- Clamps a PTFE cup seal on the crown of a rocking vacuum-pump piston. 40,000 a year, two per pump.
- Heights in mm from the crown.
- Piston: flat crown, 45 diameter, with a central recess 26 across and 3.8 deep. An M5 thread starts in the recess floor.
- Cup: flange 0.8 thick, hole 36. It needs about 2 kN and creeps with time.
- Cylinder: bore 50. The piston tilts by 5.7° about a point 3.5 below the crown.
- Valve plate: 4.55 above the crown at the top of the stroke. From its centre hang a valve clamp, 1.1 deep within radius 7.7, and a screw head, 5.7 across, down to 2.75.
- Air left above the piston spoils the vacuum.
- Load: 177 N upward from room air.
- Dry air with traces of solvent vapour.

This disc has to fill the space above the piston without touching anything. Its 48 mm diameter leaves just over 0.5 mm to the bore at full tilt. Its top lies 3.7 mm above the crown, and the tilted edge passes the valve plate by 0.44 mm. A central recess, 18 mm wide and 2.4 mm deep, takes the valve's clamp and screw head, with 0.5 mm to spare below the head.

The fixing screw must sit below that recess, so it is countersunk. Only 1 mm of disc remains there, too little for the head. A boss reaching down into the piston's recess supplies the depth.

Boss and spigot both stop 0.3 mm short of the piston. The screw's force therefore goes through the cup alone, and the disc can follow as the PTFE creeps.

It is die-cast in A380, which forms the boss and recess at 40,000 a year. The clamping face is then turned flat.

CAD program (build123d, mm):

```python
"""Retainer. It bears on the cup alone: 2 kN from the screw (3 N m) press the flange with 3.5 MPa, and the disc's spring follows the cup's creep."""

from build123d import *

CUP_T = 0.8
CUP_HOLE = 36
RETAINER_D, RETAINER_T, RETAINER_BOSS, RETAINER_BOSS_H = 48, 2.9, 26, 3.8
TAKE_UP = 0.3  # under the retainer's boss and spigot, so that its screw clamps the cup
RECESS_D, RECESS_DEPTH = 18, 2.4  # clears the intake valve's keeper and screw


def outline(points):
    """A sketch through the corners (x, y) or (x, y, radius)."""
    with BuildSketch() as sketch:
        Polygon(*[p[:2] for p in points], align=None)
        for x, y, radius in (p for p in points if len(p) == 3):
            fillet(sketch.vertices().sort_by_distance((x, y))[0], radius)
    return sketch.sketch


def turned(*points, mode=Mode.ADD):
    """Revolves the section (r, z) about Z."""
    revolve((Plane.XZ * outline(points)).faces(), Axis.Z, mode=mode)


def retainer_land(stock=0):
    """The spigot that centres the cup, and the face that clamps it."""
    spigot = CUP_HOLE / 2 - 0.1
    return [(spigot - 0.1, TAKE_UP), (spigot, CUP_T - stock), (RETAINER_D / 2, CUP_T - stock)]


stock = 0

top, boss, foot = CUP_T + RETAINER_T, RETAINER_BOSS / 2 - 0.1, TAKE_UP - RETAINER_BOSS_H
seat = top - RECESS_DEPTH
with BuildPart() as retainer:
    turned((2.7, foot), (boss - 0.2, foot), (boss, TAKE_UP, 0.4), *retainer_land(stock), (RETAINER_D / 2 - 0.15, top),
           (RECESS_D / 2, top), (6.4, seat, 0.5), (5.6, seat), (2.75, seat - 2.85))  # countersunk for ISO 10642 M5

result = retainer.part
```
